The lift-out debris canister of a pond robot lets water out through windows in its moulded cage and must hold back grains of 0.5 mm. This part covers the windows in the cage's flat top, whose plastic is moulded round its edges. From the cage's front edge, the field of windows runs from 18.5 to 180.5 mm back and 111 mm to each side of the middle; the largest window is 63 x 56 mm. A solid pad, 31 mm wide on the middle line, reaches in from the front to 46.5 mm and holds a latch hole, 20.5 mm wide and from 24.2 to 40.8 mm back, that must stay free. Inside, the cage's walls leave 115 mm to each side and 184 mm of length. A clogged canister may see 2 kPa. It is rinsed often; 20,000 are used a year.

Polyester mesh with 400 micron openings stops 0.5 mm grains, doesn't rot and rinses clean. One panel for the whole top is quicker to lay into the mould than a piece for each window, and the cage's bars hold it in between.

I let it reach 2.5 to 3 mm past the field of windows, so that the plastic can grip its edge: 228 x 167.5 mm, 0.5 mm thick. That still lies inside the cage's walls. At 2 kPa the largest window carries 7 N, spread over 238 mm of edge. The mesh carries it by sagging, so it pulls harder on its edge than that: if it sags by only 1 mm across the 56 mm, by 0.002 x 56² / (8 x 1) = 0.8 N per mm. Over 2.5 mm of grip that is 0.3 MPa, which is little for an embedded edge.

At the front a notch 25 mm wide and 28 mm deep goes round the latch hole. It is narrower than the solid pad, so the mesh is held there too.

A steel-rule die cuts the outline in one stroke. The corners have 2 mm radii, so no sharp tip can fold over when the mould shuts.

The model, in build123d:

```python
"""Top mesh. y = 0 lies 84.5 mm behind the cage's front edge, and +y runs back; z = 0 is the inner face of the cage's top."""

from math import atan2, copysign, cos, degrees, radians, sin, tan
from build123d import *

SIDES = (1, -1)


def toward(centre, distance, angle):
    return centre[0] + distance * cos(radians(angle)), centre[1] + distance * sin(radians(angle))


def bearing_of(a, b):
    return degrees(atan2(b[1] - a[1], b[0] - a[0]))


CAGE_FRONT, CAGE_BACK, CAGE_X, CAGE_WALL, CAGE_DRAFT = -84.5, 103, 120.5, 3, 0.009
CAGE = [(CAGE_FRONT - 10, 104.9), (CAGE_BACK, 107), (CAGE_BACK, 221.5), (CAGE_FRONT - 10, 223.6)]
SADDLE = [(-27, 95), (CAGE_BACK + 21, 174), (CAGE_BACK + 21, 95)]
MESH, MESH_X, MESH_Y, MESH_Z, MESH_CORNER = 0.5, 114, (-69, 98.5), (111, 217.8), 2
MESH_NOTCHES = {"top": (12.5, -41), "floor": (45.2, -7.6), "rear": (45.2, 168)}  # half width, and where they end; the top's goes round the latch hole, the others belong to other panels
SADDLE_MESH = (39, -5.5, 111)  # half width, and from and to along the slope


def both(half):
    return [*half, *[(-u, *rest) for u, *rest in reversed(half)]]


def box_corners(u0, u1, v0, v1, radius=0):
    return [(u0, v0, radius), (u1, v0, radius), (u1, v1, radius), (u0, v1, radius)]


def outline(corners, inset=0.0):
    """A closed line through corners (u, v, radius), with its sides moved in by inset (one number, or one a side)."""
    count, points = len(corners), [Vector(c[0], c[1]) for c in corners]
    insets = inset if isinstance(inset, list) else [inset] * count
    hand = copysign(1, sum(points[k - 1].cross(points[k]).Z for k in range(count)))
    along = [(points[(k + 1) % count] - points[k]).normalized() for k in range(count)]
    inward = [Vector(-d.Y, d.X) * hand for d in along]
    moved, turns, reach = [], [], []
    for k, corner in enumerate(corners):
        slide = (insets[k] - insets[k - 1] * inward[k - 1].dot(inward[k])) / along[k - 1].dot(inward[k])
        moved.append(points[k] + inward[k - 1] * insets[k - 1] + along[k - 1] * slide)
        turns.append(atan2(along[k - 1].cross(along[k]).Z, along[k - 1].dot(along[k])) * hand)
        radius = corner[2] if len(corner) > 2 else 0
        reach.append(radius and max(radius - copysign(1, turns[k]) * (insets[k - 1] + insets[k]) / 2, 0.4) * tan(abs(turns[k]) / 2))
    room = [0.96 * (moved[(k + 1) % count] - moved[k]).length / max(reach[k] + reach[(k + 1) % count], 1e-6) for k in range(count)]
    reach = [r * min(1, room[k - 1], room[k]) for k, r in enumerate(reach)]
    edges = []
    for k in range(count):
        start, end, after = moved[k] - along[k - 1] * reach[k], moved[k] + along[k] * reach[k], (k + 1) % count
        if reach[k]:
            edges.append(Edge.make_three_point_arc(start, moved[k] + (along[k] - along[k - 1]).normalized() * reach[k] * tan(abs(turns[k]) / 4), end))
        edges.append(Edge.make_line(end, moved[after] - along[k] * reach[after]))
    return Wire(edges)


def cage_slope(a, b, way):
    """The inner face of the wall between two points (y, z), looking up (1) or down (-1) into it; its origin lies at y = 0."""
    angle = bearing_of(a, b)
    height = a[1] - a[0] * tan(radians(angle)) - way * CAGE_WALL / cos(radians(angle))
    return Plane((0, 0, height), x_dir=(way, 0, 0), z_dir=(0, *toward((0, 0), way, angle + 90)))


def mesh_panels():
    """The outline of each kind of panel, and the inner faces of the cage in which it lies."""
    def notched(name, whole, split):
        half, end = MESH_NOTCHES[name]
        return both([(x, y, MESH_CORNER) for x, y in ((MESH_X, whole), (MESH_X, split), (half, split), (half, end))])

    (front, back), (low, high), middle = MESH_Y, MESH_Z, sum(MESH_Y) / 2
    sides = [Plane((side * (CAGE_X - CAGE_WALL - CAGE_DRAFT * (middle - CAGE_FRONT)), middle, (low + high) / 2), x_dir=(0, 0, 1), z_dir=(side, CAGE_DRAFT, 0)) for side in SIDES]
    return {"top": (notched("top", back, front), [cage_slope(CAGE[3], CAGE[2], 1)]),
            "floor": (notched("floor", front, back), [cage_slope(*CAGE[:2], -1)]),
            "rear": (notched("rear", high, low), [Plane((0, CAGE_BACK - CAGE_WALL, 0), x_dir=(-1, 0, 0), z_dir=(0, 1, 0))]),
            "saddle": (box_corners(-SADDLE_MESH[0], *SADDLE_MESH, MESH_CORNER), [cage_slope(*SADDLE[:2], -1)]),
            "side": (box_corners((low - high) / 2, (high - low) / 2, front - middle, back - middle, MESH_CORNER), sides)}


name = "top"

with BuildPart() as panel:
    with BuildSketch():
        add(Face(outline(mesh_panels()[name][0])))
    extrude(amount=MESH, dir=(0, 0, 1))

result = panel.part
```
